On top of a freezer, the upper hinge plate carries screw heads and a cable plug that should be hidden and kept clean. Design the cover, for 3,000 a year. Datum: the plate's left front corner, x to the right, y to the rear, z up from its top face.
- The plate is 105.5 x 125 mm and 4 mm thick, with corners of 4 mm radius. The lid beside it starts 0.5 mm from its edge, so the cover may not overhang.
- Two M4 threads go through the plate at x 15, y 67 and 109.
- Underneath: M6 button heads 3.3 mm high at x 90, y 65 and 109; a cable rising from the hinge pin at x 90, y 14; a grommet at x 47, y 92; and a small plug between them. Leave 7 mm of height.
- Stay below z 20.
- It comes off for service. Room temperature, wiped with ethanol.

A shallow open box with the plate's own outline hides everything without touching the lid. At 3,000 a year a simple two-part mould is reasonable, and ABS gives a clean visible face.

The box is 10 mm high with 1.8 mm walls, which leaves 8.2 mm inside for the cable and plug. Walls have 1 degree of draft, the corners a 4 mm radius and the top edge a 1 mm round. A narrow rib along the left side of the top brings the height to 12 mm.

Two hollow posts stand over the M4 threads. Their 9 mm wells sink the screw heads below the top face. Each well has a 2 mm floor, so a 6 mm screw reaches through the whole 4 mm of thread. The posts rest on the plate, so tightening the screws doesn't bend the top. Their walls are also 1.8 mm, to avoid sink marks.

The model, in FreeCAD:

```python
"""Hinge cover, in the freezer's coordinates: the plate's left front corner, on its top face, is at x 268, y -47, z 1781."""

import math
import FreeCAD as App
import Part
from FreeCAD import Vector

X, Z = Vector(1, 0, 0), Vector(0, 0, 1)
DRAFT = 1
HALF = 373.5
TOP = 1777
HINGE_T = 4
TOP_HINGE_X = 268
TOP_HINGE_Y = (-47, 78)
CAP_SCREWS = [Vector(283, y, TOP + HINGE_T) for y in (20, 62)]


def holes(places, axis, d, reach=8):
    return [Part.makeCylinder(d / 2, 2 * reach, at - axis * reach, axis) for at in places]


def pad(at, w, h, depth, r=0, taper=DRAFT, crown=0):
    """A drafted block on a rectangle about at, with corner radius r and its far edges rounded by crown."""
    inset = depth * math.tan(math.radians(taper))
    part = Part.makeWedge(
        -w / 2, 0, -h / 2, -h / 2 + inset, -w / 2 + inset,
        w / 2, depth, h / 2, h / 2 - inset, w / 2 - inset,
    )
    part.rotate(Vector(0, 0, 0), X, 90)
    if r:
        part = part.makeFillet(r, [e for e in part.Edges if e.BoundBox.ZLength > depth / 2])
    if crown:
        far = max(part.Faces, key=lambda f: f.CenterOfMass.z)
        part = part.makeFillet(crown, far.Edges)
    return part.translated(at)


def boss(at, way, d, length, taper=DRAFT):
    return Part.makeCone(d / 2, d / 2 - length * math.tan(math.radians(taper)), length, at, way)


z, w, d = TOP + HINGE_T, HALF - TOP_HINGE_X, TOP_HINGE_Y[1] - TOP_HINGE_Y[0]
middle = Vector(HALF - w / 2, sum(TOP_HINGE_Y) / 2, z)

cover = pad(middle, w, d, 10, 4, crown=1)
cover = cover.cut(pad(middle, w - 3.6, d - 3.6, 8.2, 2.2, crown=0.9))
cover = cover.fuse(pad(middle + Vector(2.5 - w / 2, 0, 9), 2, d - 8, 3))
cover = cover.fuse([boss(at + Z * 10, -Z, 12.6, 10) for at in CAP_SCREWS]).removeSplitter()
cover = cover.cut([boss(at + Z * 10, -Z, 9, 8) for at in CAP_SCREWS])
cover = cover.cut(holes(CAP_SCREWS, Z, 4.5))

result = cover.removeSplitter()
Part.show(result)
```
